A rail cart's wheels run inside box girders. This part is half of a girder's inner wall, from mid-length (x = 0) to the end plate at x = 2,077 mm. Heights are below the deck's underside.

Requirements:
- Weld to the deck, the end plate, the other half at x = 0, and a bearing seat at x = 990 to 1,410, 20 to 256 mm down.
- Weld to the girder's floor plates too. Their tops lie 390 mm down at x = 0 to 950 and 1,450 to 1,660, then rise at 19° to the end plate.
- Wheel, bearings and axle go in together from below. A 70 mm shaft then crosses this wall at x = 1,200, 360 mm down, with a grease nipple 56 mm below its centre.
- Guide a 16 mm hand-pulled rod at x = 1,694, 360 mm down. A 20 mm stop tube on the rod must end against the wall.
- Carry 49 kN placed 800 mm beyond the axle.
- Stay 60 mm clear of the rail head, 535 mm down.
- One pattern for all four places in the cart, 240 a year, indoors.

The shaft arrives from below with its wheel, so a closed hole won't do. The wall gets a notch open at the bottom, 150 mm wide, with a round top centred on the axle. It leaves 40 mm round the 70 mm shaft and keeps the nipple in reach, and the 75 mm radius avoids a sharp corner.

Above the notch 285 mm of plate remains. In 15 mm S235 its section modulus is 15 × 285² / 6 = 203,000 mm³. The end load's 39 kN m gives 193 MPa with this plate alone, and the deck welded along it helps, so mild steel is enough.

The rod's hole is 17 mm. That guides the 16 mm rod and still leaves a face for the 20 mm stop tube. All four pieces have the hole, so one laser file serves. The mid-length edge is bevelled from both faces for a full butt weld.

The part in OpenSCAD (millimetres):

```openscad
// Inner web. y is the height over the tips of the wheel flanges: the deck's underside is y = 555, the rail head y = 20. z = 0 is the middle of the thickness.

$fn = 192;
eps = 0.01;

FLANGE_H = 20;
DECK_L = 4200;
DECK_W = 2100;
DECK_Z = FLANGE_H + 550;
AXLE_X = 1200;  // from mid-length to an axle
WHEEL_D = 350;
AXLE_Z = FLANGE_H + WHEEL_D / 2;
SIDES = [-1, 1];
PLATE = 15;
UNDER_Z = DECK_Z - PLATE;
BEVEL = 30;  // edges of butt joints; the weld that fills them and is ground flush is left out
ROOT_FACE = 2;
LIP = 8;  // of the deck over the end plates
END_T = PLATE;
END_X = DECK_L / 2 - LIP;  // outer face of an end plate
FRAME_X = END_X - END_T;
GIRDER_Z = 130;
KNEE_X = 1660;
TAPER = 19;
TIP_Z = GIRDER_Z + (FRAME_X - KNEE_X) * tan(TAPER);
AXLE_NOTCH = 150;
STAGES = [[3, 68, 16], [2, 75, 17], [2, 70, 16]];  // module, teeth of wheel and pinion
function centres(k) = k == 0 ? 0 : centres(k - 1) + STAGES[k - 1][0] * (STAGES[k - 1][1] + STAGES[k - 1][2]) / 2;
MOTOR_AT = centres(3);
RELEASE_AT = 190;
ROD_HOLE = 17;
RELEASE_X = AXLE_X + MOTOR_AT + RELEASE_AT;

// Half a web: the halves are butt welded at x = 0, to suit the 3000 mm table
module web_outline() {
    polygon([[0, GIRDER_Z], [KNEE_X, GIRDER_Z], [FRAME_X, TIP_Z], [FRAME_X, UNDER_Z], [0, UNDER_Z]]);
}

// a double V
module web_bevels() {
    root_z = ROOT_FACE / 2;
    face_z = PLATE / 2;
    rotate([90, 0, 0])
        linear_extrude(2 * DECK_W, center = true)
            for (side = SIDES)
                scale([1, side])
                    polygon([
                        [-eps, root_z - eps / tan(BEVEL)],
                        [(face_z + eps - root_z) * tan(BEVEL), face_z + eps],
                        [-eps, face_z + eps]
                    ]);
}

module inner_web_outline() {
    difference() {
        web_outline();
        translate([RELEASE_X, AXLE_Z])  // guides the brake's pull rod; at the other corners it airs the girder's end
            circle(d = ROD_HOLE);
        hull()  // the axle comes up into this notch
            for (side = SIDES)
                translate([AXLE_X, side * AXLE_Z])
                    circle(d = AXLE_NOTCH);
    }
}

difference() {
    linear_extrude(PLATE, center = true)
        inner_web_outline();
    web_bevels();
}
```
